When a branch breaker opens, an arc burns between its contacts. I want a part round their path that pulls the arc away from them, toward the vent, and cools it. Faults reach 10 kA.

Coordinates are in mm: X from the breaker's line end, Y up from its seat, Z across from the middle. The contacts part along X, starting at X 16. Blade and moving contact sweep between Z -4.6 and 6.5, and no lower than Y 5.8. The vent channel starts low down, beyond the outer end of your room.

The moulded housing leaves X 18.9 to 35.1, Y 2.65 to 16.2 and Z ±10.4. Ledges at both ends and ribs above can hold the part. It is laid in sideways before the housing is closed.

There is one in each pole and 42 poles in a panelboard, so 504,000 a year.

An arc along X has a magnetic field round it. Steel on three sides gives that field an easy path, and the arc is drawn toward the closed side. So the chute is a U of magnetic steel, open at the top for the blade and closed at the bottom, where the vent is. Both ends are open, so gas can pass straight through.

It is stamped from 1 mm DC01 in a progressive die and zinc plated against rust. The U is 16 mm long, 13.3 high and 20.6 wide outside, which nearly fills the room. That gives the arc a large steel surface to heat. The walls stand 2.8 mm or more from the blade, and the floor's top, at Y 3.7, is at least 2.1 mm below the contact's lowest point.

The housing's ledges and ribs hold it, so it needs no holes or tabs. The legs' top corners are rounded to 1.5 mm.

The part in build123d (millimetres):

```python
"""Arc chute. A steel U round the contacts' path, which draws the arc down toward the vent and cools it.

Origin under its floor, in the middle of the end toward the contacts: X 19, Y 2.7, Z 0 in the breaker. The axes run the same way.
"""

from math import atan2, cos, degrees, dist, radians, sin
from build123d import *

SHEET, BEND = 1.5, 1.5  # strip's default gauge and inner radius; the chute has STEEL for both
POLE_FLOOR = 10.4
STEEL = 1
CHUTE_X = (19, 35)
CHUTE_Y = (2.7, 16)


def flank(x):
    return Plane.YZ.offset(x)


def turned(point, angle, centre=(0, 0)):
    """A point given from a centre, turned about it."""
    c, s = cos(radians(angle)), sin(radians(angle))
    return centre[0] + c * point[0] - s * point[1], centre[1] + s * point[0] + c * point[1]


def heading(start, end):
    return degrees(atan2(end[1] - start[1], end[0] - start[0]))


def outline(plane, corners):
    """A polygon; a corner's third number is its radius."""
    with BuildSketch(plane) as sketch:
        Polygon(*[c[:2] for c in corners], align=None)
        for radius in sorted({c[2] for c in corners if any(c[2:])}):
            vertices = sketch.vertices()
            fillet([min(vertices, key=lambda v: dist((v.X, v.Y), c[:2])) for c in corners if radius in c[2:]], radius)
    return sketch.sketch


def strip(plane, path, thick=SHEET, radius=BEND):
    """The section of bent sheet about its middle line; a corner's third number is its own inner radius."""
    ways = [heading(a, b) for a, b in zip(path, path[1:])]
    faces = {1: [], -1: []}
    for point, before, after in zip(path, ways[:1] + ways, ways + ways[-1:]):
        turn = (after - before + 180) % 360 - 180
        inner = point[2] if len(point) == 3 else radius
        for side, corners in faces.items():
            corner = turned((0, side * thick / 2 / cos(radians(turn / 2))), before + turn / 2, point)
            corners.append((*corner, inner + thick * (side * turn < 0)) if abs(turn) > 0.01 else corner)
    return outline(plane, faces[-1] + faces[1][::-1])


z, high = POLE_FLOOR - STEEL / 2 - 0.1, CHUTE_Y[1] - CHUTE_Y[0]
with BuildPart() as chute:
    extrude(strip(flank(0), [(high, -z), (STEEL / 2, -z), (STEEL / 2, z), (high, z)], STEEL, STEEL), CHUTE_X[1] - CHUTE_X[0])
    fillet(chute.edges().filter_by(Axis.Z).group_by(Axis.Y)[-1], 1.5)

result = chute.part
```
